- Holds a boxed speaker upright on a circuit board, facing left out of an open-sided robot base.
- Speaker: 4.5 thick, 18 wide, 13 high (mm), with a self-adhesive back.
- Datum: board surface under the speaker's centre; x right, y rear.
- Two M2 screws come up through the board at (-7.1, -2.4) and (-7.1, 3.6) and take nuts on top.
- Free room: x -11.9 to 3.8, y -11 to 11.4, and 17 high. A connector also fills the corner left of x -8.4 and ahead of y -6.1.
- Loads: the speaker's 2 g and its vibration, and the clamping of the two screws, which also hold the board down and are tightened to 0.05 N m. The speaker's two wires leave at the top.
- 1,500 a year, indoors.

The speaker's own load is negligible, so the holder only has to locate it, leave its front open and bear the clamping of the screws. Printed PLA does that without a mould.

The pocket has 1.2 mm walls and 0.2 mm of play, with a 0.3 mm chamfer at the top to lead the speaker in. Its back sticks to the right-hand wall. On the sound side the wall is cut away except for a 1.4 mm lip along the sides and bottom, which keeps the speaker from falling out.

A 2 mm lug reaches left to the two screws. It lies below the opening, so it does not cover the sound. The holes are 2.4 mm, because printed holes come out small. At 0.05 N m each screw clamps the lug with about 0.05 / (0.2 x 0.002) = 125 N. A nut 4 mm across is chamfered, and may bear on a face only 3.1 mm across. Round the hole that leaves about 3 mm², so 41 MPa. PLA yields at 50 MPa or so and creeps well below that, so the screws would work slack. Each nut therefore needs a steel washer under it, 5 mm across and 0.3 mm thick: over about 15 mm² the pressure is 8 MPa. There is room for it, as the pocket starts 3.4 mm from the screws' centres and the screws stand 0.7 mm out of the nuts. The lug lies flat on the board, so it is only pressed, not bent; but the screws must not be tightened further. With pocket and lug both open upward, the piece prints as it stands, without supports. Outside, the pocket is 7.1 x 20.8 x 14.2 mm.

The part in CadQuery (millimetres):

```python
"""Speaker holder. A pocket that the speaker drops into, open toward its front; the origin is under the speaker."""

import cadquery as cq

M2_CLEAR = 2.2
LEAD_IN = 0.3
HOLDER_SCREWS = [(-16.2, 14.2), (-16.2, 20.2)]
SPEAKER_AT, SPEAKER = (-9.1, 16.6), (4.5, 18, 13)
HOLDER_WALL, HOLDER_PLAY, HOLDER_LIP, HOLDER_LUG, HOLDER_LUG_T = 1.2, 0.2, 1.4, 3, 2

t, w = SPEAKER[0] + HOLDER_PLAY, SPEAKER[1] + 2 * HOLDER_PLAY
screws = [(x - SPEAKER_AT[0], y - SPEAKER_AT[1]) for x, y in HOLDER_SCREWS]
lug_start, lug_end = screws[0][0] - HOLDER_LUG, -SPEAKER[0] / 2 - HOLDER_PLAY - HOLDER_WALL / 2
lug_low, lug_high = screws[0][1] - HOLDER_LUG, screws[1][1] + HOLDER_LUG

holder = (
    cq.Workplane("XY", origin=(-HOLDER_PLAY / 2, 0, 0))
    .rect(t + 2 * HOLDER_WALL, w + 2 * HOLDER_WALL)
    .extrude(HOLDER_WALL + SPEAKER[2])
    .edges("|Z")
    .fillet(0.8)
)
pocket = cq.Workplane("XY", origin=(-HOLDER_PLAY / 2, 0, HOLDER_WALL)).rect(t, w).extrude(SPEAKER[2])
holder = holder.cut(pocket)
rim = holder.faces(">Z").val().innerWires()[0].Edges()
holder = holder.newObject(rim).chamfer(LEAD_IN)

front = (
    cq.Workplane("XY", origin=(-t / 2, 0, HOLDER_WALL + HOLDER_LIP))
    .rect(t, w - 2 * HOLDER_LIP)
    .extrude(SPEAKER[2])
)
lug = (
    cq.Workplane("XY")
    .box(lug_end - lug_start, lug_high - lug_low, HOLDER_LUG_T, centered=False)
    .translate((lug_start, lug_low, 0))
    .edges("|Z and <X")
    .fillet(HOLDER_LUG - 1)
)
lug_holes = cq.Workplane("XY").pushPoints(screws).circle(M2_CLEAR / 2 + 0.1).extrude(HOLDER_LUG_T)

result = holder.cut(front).union(lug.cut(lug_holes))
```
